On a spraying drone the battery rides on top of the plastic liquid tank. A tray between them spreads its weight and anchors its strap.

Datum: the battery's centre, x to the rear.
- Battery: 236 x 168 mm, 6.1 kg, landing at 2 g. It stands on two lengthwise rails, 20 mm wide, at y = ±55.
- Tank: four M4 threaded inserts at (±108, ±55). Their flanges stand 1.5 mm above a flat floor, and the screws go through rail and tray together.
- The floor is 184 mm wide between its walls, begins at x = −132 and is open to the rear.
- Strap: 25 x 2 mm, round battery and tray at x = −14. The tank has a trough for it there.
- Spilt liquid must not collect.
- As light as practical; 2,000 a year.

At 2 g the battery presses with 6.1 x 9.81 x 2 = 120 N, mostly along the two rails above the screws. A flat sheet is enough. If it sags, it comes to rest on the tank after 1.5 mm. I rout it from 2.5 mm phenolic laminate, which needs no tool of its own.

It is 248 x 168 mm with 12 mm corners: as wide as the battery and 6 mm longer at each end, so the screws are well away from the edge. Four 4.5 mm holes match the inserts.

The strap passes through slots of 32 x 6 mm at y = ±74, just inside the battery's sides, so it pulls down and not outward. Two further pairs, 70 mm ahead and behind, only drain and save weight. The strap must not go there: the tank has no trough under them, and the strap's 2 mm don't fit into the 1.5 mm gap below the tray. Eighteen slanted slots, 56 x 6 mm, drain spilt liquid and take out about 20 g. They stop short of the screws.

CAD program (CadQuery, mm):

```python
"""Battery plate."""

import cadquery as cq

PLATE_T = 2.5
BATTERY = (236, 168, 116)
BATTERY_X = 14
RAIL_Y = 55
BATTERY_SCREWS = [(x, y) for x in (BATTERY_X - 108, BATTERY_X + 108) for y in (-RAIL_Y, RAIL_Y)]
STRAP_SLOT_Y = 74

plate = (
    cq.Workplane("XY")
    .rect(BATTERY[0] + 12, BATTERY[1])
    .extrude(PLATE_T)
    .edges("|Z")
    .fillet(12)
)

screws = (
    cq.Workplane("XY")
    .center(-BATTERY_X, 0)
    .pushPoints(BATTERY_SCREWS)
    .circle(4.5 / 2)
    .extrude(PLATE_T)
)
plate = plate.cut(screws)

for side in (-1, 1):
    vents = (
        cq.Workplane("XY")
        .center(0, side * 32)
        .rarray(19, 1, 9, 1)
        .slot2D(56, 6, side * 55)
        .extrude(PLATE_T)
    )
    strap_slots = (
        cq.Workplane("XY")
        .center(-BATTERY_X, side * STRAP_SLOT_Y)
        .rarray(70, 1, 3, 1)
        .slot2D(32, 6)
        .extrude(PLATE_T)
    )
    plate = plate.cut(vents).cut(strap_slots)

result = plate
```
